A drum is held in its cradle by a chain that a ratchet pulls tight. This hinged piece carries the ratchet and presses on the drum's side.

Take the hinge pin's axis, at mid-height, as datum.
- The fixed knuckle on the cradle is 16 mm across and 75 mm long, centred on the datum. It is welded to the front of a post 50 mm wide and 75 mm high, which reaches 40 mm outward from the datum.
- The moving knuckles, also 16 mm across, lie above and below it, from 38 to 88 mm. The hinge bolt's head and nut turn beyond them.
- Drums measure 521 to 597 mm across.
- The ratchet's bracket sits on the outside. It covers 100 mm round the drum, and reaches 40 mm above and 95 mm below mid-height.
- With the cradle upside down, the chain pulls with about 1,800 N, 50 mm outside this piece.
- It must not cut into the drum's paint with a corner.

Make 200 a year.

Pressing on a painted drum calls for a broad, curved face. I use 5 mm S235 plate, laser cut and then rolled: flat for the first 40 mm from the hinge edge, then 28 degrees of arc with a 290 mm inside radius. That is close to the larger drums, whose radius is up to 298.5 mm.

The plate is 204 mm high, so the whole bracket lands on it. If the chain's offset pull bent the plate at the hinge, where the two lands leave 97 mm of that height, 1,800 N × 52.5 mm would give about 234 MPa, with nothing to spare below the 235 MPa at which S235 yields. The hinge turns freely and passes on no such moment, so the lands see less.

The hinge edge is cut to suit the knuckles. A window 77 mm high clears the fixed knuckle and its post; it is 35 mm deep. The lands on either side take the moving knuckles' welds. Beyond them the edge steps back 4 mm for the bolt's head and nut.

The far corners are rounded to 8 mm to spare the paint. That alone is not enough: on drums over 580 mm across the plate is the tighter curve and bears on its far edge, which would cut in if it were square. So that edge is rounded to a 3 mm radius on the drum's side. The rounding runs on round both corners and along the top and bottom, as far as the steps at the hinge. It is ground while the plate is still flat.

The model, in CadQuery:

```python
"""Ratchet plate. Flat at the hinge, then rolled to the drum; its hollow side is +z.

x = 0 is the hinge edge and z = 0 the outer face. The hinge pin's axis runs along y at x = -8, z = 2.5, with mid-height at y = 0.
"""

import cadquery as cq

PLATE_KNUCKLE_LENGTH = 50  # along the hinge pin, which is y here
KNUCKLE_Z = 38
HINGE_TOP = KNUCKLE_Z + PLATE_KNUCKLE_LENGTH
CLAMP_T = 5
CLAMP_H = 204
CLAMP_CORNER = 8
CLAMP_LEAD = 40
CLAMP_R = 290
CLAMP_ARC = 28
CLAMP_NOTCH = 35
CLAMP_ROUNDING = 3  # on the drum's side, as the far edge bears on the larger drums


def clamp_outline(length, notch):
    """A clamp plate in the flat, from its hinge edge: relieved for the bolt's head and nut, and notched round the post."""
    half = [(notch, KNUCKLE_Z + 0.5), (0, KNUCKLE_Z + 0.5), (0, HINGE_TOP - 1), (4, HINGE_TOP - 1), (4, CLAMP_H / 2), (length, CLAMP_H / 2)]
    return [*[(x, -y) for x, y in half], *reversed(half)]


flat = (
    cq.Workplane("XY")
    .polyline(clamp_outline(CLAMP_LEAD, CLAMP_NOTCH))
    .close()
    .extrude(CLAMP_T)
    .edges("|Z")
    .edges("<Y or >Y")
    .edges("<X")
    .fillet(CLAMP_CORNER)
)

rolled = (
    cq.Workplane("YZ", origin=(CLAMP_LEAD, 0, 0))
    .center(0, CLAMP_T / 2)
    .rect(CLAMP_H, CLAMP_T)
    .revolve(CLAMP_ARC, (0, CLAMP_R + CLAMP_T / 2, 0), (-1, CLAMP_R + CLAMP_T / 2, 0))
)

wing = flat.union(rolled).faces(">X").edges("<Y or >Y").fillet(CLAMP_CORNER)
wing = wing.edges(">Z").fillet(CLAMP_ROUNDING)  # from the far edge it follows the corners and sides to the steps at the hinge

result = wing
```
